- This piece holds down the nose of a drone's removable canopy. It sits inside the canopy, whose skin must not be pierced, and engages under the body's rim as the canopy slides forward.
- Datum: middle of the front edge of a 26 mm wide notch in the body's rim; y toward the tail, z square to the rim plane and counted from it. The rim slopes down toward the nose here, so the edge's top lies at z = −0.8.
- Canopy's inner face: z = 4.3 at y = 4, rising to 9.6 at y = 26; nearly flat across.
- Underside of the body's rim, ahead of the notch: z = −2.4 at y = 0, falling to −5.0 at y = −11.
- The body is nylon and swells, so its edge may move a few millimetres fore and aft. The seal lies above the toe, between the canopy and the slope of the rim, and the gap that squeezes it must not change with that.
- Load: up to 30 N upward from the canopy's seal.
- Outdoors, 0 to 40 °C.
- Yearly need: 100.

The hook must be stiff, because any give at the nose opens the seal. It also has to fit two sloping, slightly curved faces. Printed PA12 follows both without a mould.

The toe reaches 11 mm under the rim, and its top runs parallel to the rim's underside with hardly any gap. As the body moves, the canopy's nose rides along this slope, about 0.24 mm up or down for each millimetre, and the seal's gap stays. The stem stands 4 mm behind the notch's edge, which leaves room for the body to move.

The stem is 20 mm wide, so it passes the 26 mm notch with 3 mm on each side. It is 6 mm thick at its foot and about 10 at the rim. Even if it were 6 all the way up, all 30 N at the toe's tip, 18 mm from the stem's middle, would give 540/120 = 4.5 MPa, far below what PA12 bears.

Above the rim the piece widens into a pad that runs back to y = 26 and gives the glue its area. It is printed lying on its side, so the layers follow the hook's profile and the load does not peel them apart.

CAD program (CadQuery, mm):

```python
"""Tongue. Its toe follows the slope of the lip's nose, so that the gasket's squeeze stays as the shell swells."""

import math
import cadquery as cq

BOND = 0.1  # glue line
WALL = 1.5
NOSE, TAIL = -454, 400
HULL = ((-380, 70, 62, 33), (-230, 107, 82, 80), (0, 108, 87, 133), (220, 93, 84, 123), (340, 78, 60, 98))  # y, half width, depth, height
FULL_BELOW, FULL_ABOVE = 2.8, 2.1
LIP_IN, RIM_Z, RIM_TILT = 5.1, 85, 5  # a rain lip rises under the canopy to the hatch's rim
RIM = cq.Location((0, 0, RIM_Z), (1, 0, 0), RIM_TILT)
NOTCH_Y = -272
CANOPY_WALL = 1.1
HOOK_REACH, HOOK_PLAY, HOOK_T, TONGUE_W, TONGUE_PAD = 11, 4, 6, 20, 26  # the tongue bears under the lip's nose, right below the gasket
sin, cos = (lambda a: math.sin(math.radians(a))), (lambda a: math.cos(math.radians(a)))


def oval(half, low, high, below=2.0, above=2.0, count=24):
    """Points round a section, from its keel. 2 is an ellipse, 3 is fuller."""
    points = []
    for k in range(count):
        across, up = sin(360 * k / count), -cos(360 * k / count)
        full, rise = (above, high) if up > 0 else (below, low)
        r = (abs(across) ** full + abs(up) ** full) ** (-1 / full)
        points.append((half * r * across, rise * r * up))
    return points


def ring(points):
    edge = cq.Edge.makeSpline([cq.Vector(*p) for p in points], periodic=True, parameters=list(range(len(points) + 1)))
    return cq.Wire.assembleEdges([edge])


def hull_row(y, inset=0.0):
    """Half width, depth and height of the teardrop at y: an ellipsoid, swelled to pass through the rows of HULL."""
    if inset:
        near = [[size - inset * cos(a) for size in hull_row(y + inset * sin(a))] for a in range(-88, 89, 2)]
        return [min(sizes) for sizes in zip(*near)]
    taper = lambda v: math.sqrt((v - NOSE) * (TAIL - v))
    weights = [math.prod((y - b[0]) / (a[0] - b[0]) for b in HULL if b is not a) * taper(y) / taper(a[0]) for a in HULL]
    return [sum(w * row[i] for w, row in zip(weights, HULL)) for i in (1, 2, 3)]


def hull_section(y, inset=0.0):
    return oval(*hull_row(y, inset), FULL_BELOW, FULL_ABOVE)


def hull(inset=0.0):
    middle, long, count = (NOSE + TAIL) / 2, (TAIL - NOSE) / 2 - inset, 24
    stations = [middle - long * cos(180 * k / count) for k in range(1, count)]
    return cq.Solid.makeLoft([ring([(x, y, z) for x, z in hull_section(y, inset)]) for y in stations])


TONGUE = RIM * cq.Location((0, NOTCH_Y / cos(RIM_TILT), 0))

low, high = -WALL - HOOK_T - 2, 4 * HOOK_T
toe = (
    cq.Workplane("YZ")
    .polyline([(-HOOK_REACH, 0), (-HOOK_REACH, low + 1), (1 - HOOK_REACH, low), (HOOK_PLAY + HOOK_T, low), (HOOK_PLAY + HOOK_T, 0)])
    .close()
    .extrude(TONGUE_W / 2, both=True)
    .intersect(cq.Workplane(obj=hull(LIP_IN + WALL + BOND / 2).moved(TONGUE.inverse)))
)
tongue = (
    cq.Workplane("YZ")
    .polyline([(HOOK_PLAY, low), (HOOK_PLAY + HOOK_T, low), (HOOK_PLAY + 2 * HOOK_T, 3), (TONGUE_PAD, 7), (TONGUE_PAD, high), (HOOK_PLAY, high)])
    .close()
    .extrude(TONGUE_W / 2, both=True)
    .intersect(cq.Workplane(obj=hull(CANOPY_WALL + BOND).moved(TONGUE.inverse)))
    .union(toe)
)

result = tongue
```
